The side walls of a frame rack are combs of thin ribs that end open at the rear. Cover those ends so that fingers, wipes and neighbouring racks do not catch on them.

Per wall, in mm, with x measured inward from the comb's tips and z up from the table: the wall lies from x −11 to 0. Its grooves are 6.75 deep and run from z 12.5 to 130.7. A stop post stands on the tips, out to x 5 and from z 9.6 to 133.6, 33 ahead of the rear face. The rear face is flat from z 5.8 to 140.9, above a 5 mm chamfer at the foot, and has M3 threads, 10 deep, at x −5.5, z 7.95 and 134.95.

Behind that face 5 mm is free, screw heads included. Frames never come nearer than x 50 there. There is no working load, only knocks. The rack is washed in water and isopropanol. Both walls use the cover, so 2,000 a year.

A flat cover with two screws suits sheet. I laser cut it from 3 mm aluminium 5052-H32, countersink it in a jig and anodise it. With flush heads it uses 3 of the 5 mm available.

The blade is 20 × 120 mm. It spans z 11.45 to 131.45, about 1 mm past the grooves at each end, and reaches from x −10.5 to 9.5. So it hides the rib ends and the stop post, save about 2 mm at each end of the post, and stays 0.5 mm inside the wall's outer face.

Above and below, the outline narrows to a 10 mm tab, 135 mm long overall, that carries the screws 127 mm apart. The countersinks are 6.72 mm wide, which leaves 1.6 mm of metal on each side of the tab, but only 0.6 mm at its ends. The lower end runs 1.9 mm past the flat, over the chamfer, and leaves a slit up to 1 mm wide that faces the table. No finger enters it, but a wipe drawn up the foot can catch there, so wipe downward. Corners are rounded to 1 mm and the edges tumbled, so that the guard does not itself catch a glove.

The shape is symmetrical top to bottom. Turned end for end, it fits the other wall with its countersinks still outward.

CAD program (build123d, mm):

```python
"""Rear guard. Lies flat, its screws on the y axis and its blade toward +x."""

from build123d import *

LEFT, RIGHT = SIDES = (-1, 1)
CLEAR = {3: 3.4, 4: 4.5}
COUNTERSINK_D = 6.72  # head of ISO 10642 M3
GUARD_W, GUARD_L, GUARD_T, GUARD_R = 20, 120, 3, 1
TAB_W, TAB_L = 10, 135
GUARD_PITCH = 127  # two countersunk screws

with BuildPart() as guard:
    with BuildSketch() as outline:
        Rectangle(TAB_W, TAB_L)
        with Locations(((GUARD_W - TAB_W) / 2, 0)):
            Rectangle(GUARD_W, GUARD_L)
        fillet(outline.vertices(), GUARD_R)
    extrude(amount=GUARD_T)
    with Locations([(0, s * GUARD_PITCH / 2, GUARD_T) for s in SIDES]):
        CounterSinkHole(CLEAR[3] / 2, COUNTERSINK_D / 2, counter_sink_angle=90)

result = guard.part
```
